A letter dial on a bike lock has to click into ten places, and this spring does it, at 1.2 million a year. It lies flat in a disk that cannot turn, in a recess 0.9 mm deep, with a 0.9 mm wide groove for its back 7.9 mm from the dial's axis, and its arms must pass outside a 16.2 mm island and press outward at two opposite points level with the axis. The dial's inside has ten V flutes with corners at radius 11.5, rounded to 1 mm, and ridges between them at radius 10.4; the thumb may need at most 8 N at radius 14.25, over some 36,500 clicks in five years, with rain getting in and the grease perhaps running out.

Stainless spring steel 301 wire stands the damp. Bent in one plane, it needs no more than a wire-forming machine.

The wire is 0.8 mm, to lie in the 0.9 mm recess. A straight back sits in the groove, and two arms rise from it at 58° to a rounded nose on each side, then turn inward in short tails. All bends have a 3 mm radius on the wire's centreline, over three wire diameters inside, to keep the bending stress down.

The nose is blunter than the flute, so it bears on both flanks and not on the bottom. It rests at radius 11.1 and is pushed in to 10.4 on a ridge, 0.7 mm a side. This is the fitted shape; each arm is bent 1° wider, for preload. By estimate the wire sees about 1,030 MPa when greased and more when dry, so life has to be tested in both states.

The model, in FreeCAD:

```python
"""Dial spring."""

import FreeCAD as App
import Part
from FreeCAD import Vector
from math import atan2, cos, radians, sin, tan

LETTERS = 10
STEP = 360 / LETTERS
FLUTE_AT = 11.5
RIDGE_AT = 10.4
WIRE_D, WIRE_R, WIRE_BASE, WIRE_TAIL, ARM_ANGLE = 0.8, 3, 7.9, 3.5, 58


def dial_spring_corners():
    """Tail, nose and foot of one arm, then the other arm's. Each nose bears on both flanks of its flute."""
    a, half = radians(ARM_ANGLE), radians(STEP / 2)
    flank = atan2(RIDGE_AT * sin(half), FLUTE_AT - RIDGE_AT * cos(half))
    nose = FLUTE_AT - (WIRE_R + WIRE_D / 2) / sin(flank) + WIRE_R / sin(a)
    arm = [(nose - WIRE_TAIL * cos(a), WIRE_TAIL * sin(a)), (nose, 0), (nose - WIRE_BASE / tan(a), -WIRE_BASE)]
    return arm + [(-x, y) for x, y in reversed(arm)]


def rounded_path(points, radius):
    """Open wire through the points, with its inner corners rounded."""
    edges = []
    start = points[0]
    for before, corner, after in zip(points, points[1:], points[2:]):
        u = (before - corner).normalize()
        v = (after - corner).normalize()
        half = u.getAngle(v) / 2
        setback = radius / tan(half)
        bend_start, bend_end = corner + u * setback, corner + v * setback
        bend_middle = corner + (u + v).normalize() * (radius / sin(half) - radius)
        edges.append(Part.LineSegment(start, bend_start).toShape())
        edges.append(Part.Arc(bend_start, bend_middle, bend_end).toShape())
        start = bend_end
    edges.append(Part.LineSegment(start, points[-1]).toShape())
    return Part.Wire(edges)


corners = [Vector(x, y, 0) for x, y in dial_spring_corners()]
path = rounded_path(corners, WIRE_R)

profile = Part.Wire(Part.makeCircle(WIRE_D / 2, corners[0], corners[1] - corners[0]))
result = path.makePipeShell([profile], True, False)
Part.show(result)
```
